We need the piece that carries a robot's shoulder motor on the outer face of an upright frame plate. Take the motor axis and that face as datum.

- The motor weighs 3.9 kg, is 76 mm in diameter and hangs 183 mm inward through a 98 mm hole in the frame. Its face lies level with the frame's outer face. It has a 50 mm pilot, 2.5 mm high, and four M5 threads on a 44 mm square.
- The frame has four M6 threads on an 84 mm square.
- A toothed belt runs straight up from the shaft, its middle 32 mm outside the motor face, and pulls about 130 N at peak. It needs 4 mm of take-up along its line.
- The pulley's hub starts 16 mm outside the motor face; plate and screw heads must end before that.

It sits inside a closed, dry base. Sixty a year.

The plate has to centre the motor, bridge the 98 mm hole and slide along the belt.

I mill it from 6061-T6 plate in one clamping, so pilot bore, screw holes and slots share one setting. It is 108 mm square, which leaves a 5 mm ring on the frame at the middle of each side and much more at the corners, where the screws are.

Thickness is 8 mm. With 5 mm M5 heads and 6 mm M6 heads on top, all ends 2 mm before the pulley's hub starts. The motor's weight makes about 3.3 Nm if its centre lies 85 mm in, and the belt's pull, 32 mm out, adds 4.2 Nm the same way. Across the bore 58 mm of plate are left, and 7.5 Nm stress them to 12 MPa at most. Bent by all of it over the 42 mm from the axis to the M6 screws, they would tilt the motor by 0.1°, and a toothed belt bears about 0.25°, so the plate is stiff enough without ribs.

The 50 mm bore goes right through, with a lead-in on the motor's side. The four M6 holes are 6.6 mm slots with 4 mm between end centres, upright like the belt. Pushing the plate down tightens the belt, and the four screws then lock it.

CAD program (FreeCAD, mm):

```python
"""Motor plate."""

import FreeCAD as App
import Part
from FreeCAD import Vector

CLEARANCE = {3: 3.4, 4: 4.5, 5: 5.5, 6: 6.6, 8: 9}
LEAD_IN = 0.5
SHOULDER_MOTOR = (76, 125, 10, 35, 50, 0, 44, 5, 38)
DRIVE_PLATE_T = 8
ADJUST = 4  # travel in the slots that tighten the drive belts
MOTOR_PLATE = 108
MOTOR_PLATE_PITCH = 84
Z = Vector(0, 0, 1)


def square_of(pitch, centre=(0, 0)):
    return [(centre[0] + x * pitch / 2, centre[1] + y * pitch / 2) for x in (-1, 1) for y in (-1, 1)]


def spot(point, normal=Z):
    """Where a hole starts or a screw's head bears: it points out along normal."""
    return Vector(*point), normal


def spots(points, z, normal=Z):
    return [spot((x, y, z), normal) for x, y in points]


def drill(shape, places, d, depth):
    return shape.cut([Part.makeCylinder(d / 2, depth, point, normal * -1) for point, normal in places])


def sink(shape, places, d, mouth):
    """A 90 degree countersink or lead-in at the mouth of a hole."""
    return shape.cut(
        [Part.makeCone(mouth / 2, d / 2, (mouth - d) / 2, point, normal * -1) for point, normal in places]
    )


def seat(shape, places, d, depth):
    shape = drill(shape, places, d, depth)
    return sink(shape, places, d, d + 2 * LEAD_IN)


def make_slot(x, y, length, width, height):
    """A slot along y, with length between the centres of its ends."""
    r, h = width / 2, length / 2
    a, b = Vector(x + r, y - h, 0), Vector(x + r, y + h, 0)
    c, d = Vector(x - r, y + h, 0), Vector(x - r, y - h, 0)
    wire = Part.Wire([
        Part.LineSegment(a, b).toShape(),
        Part.Arc(b, Vector(x, y + h + r, 0), c).toShape(),
        Part.LineSegment(c, d).toShape(),
        Part.Arc(d, Vector(x, y - h - r, 0), a).toShape(),
    ])
    return Part.Face(wire).extrude(Vector(0, 0, height))


def make_motor_plate():
    *_, pilot, _, pitch, screw, _ = SHOULDER_MOTOR
    plate = Part.makeBox(
        MOTOR_PLATE, MOTOR_PLATE, DRIVE_PLATE_T, Vector(-MOTOR_PLATE / 2, -MOTOR_PLATE / 2, 0)
    )
    plate = plate.makeFillet(8, [e for e in plate.Edges if e.BoundBox.ZLength > DRIVE_PLATE_T / 2])
    plate = plate.cut(
        [make_slot(x, y, ADJUST, CLEARANCE[6], DRIVE_PLATE_T) for x, y in square_of(MOTOR_PLATE_PITCH)]
    )
    plate = seat(plate, [spot((0, 0, 0), Z * -1)], pilot, DRIVE_PLATE_T)
    plate = drill(plate, spots(square_of(pitch), DRIVE_PLATE_T), CLEARANCE[screw], DRIVE_PLATE_T)
    return plate


result = make_motor_plate()
Part.show(result)
```
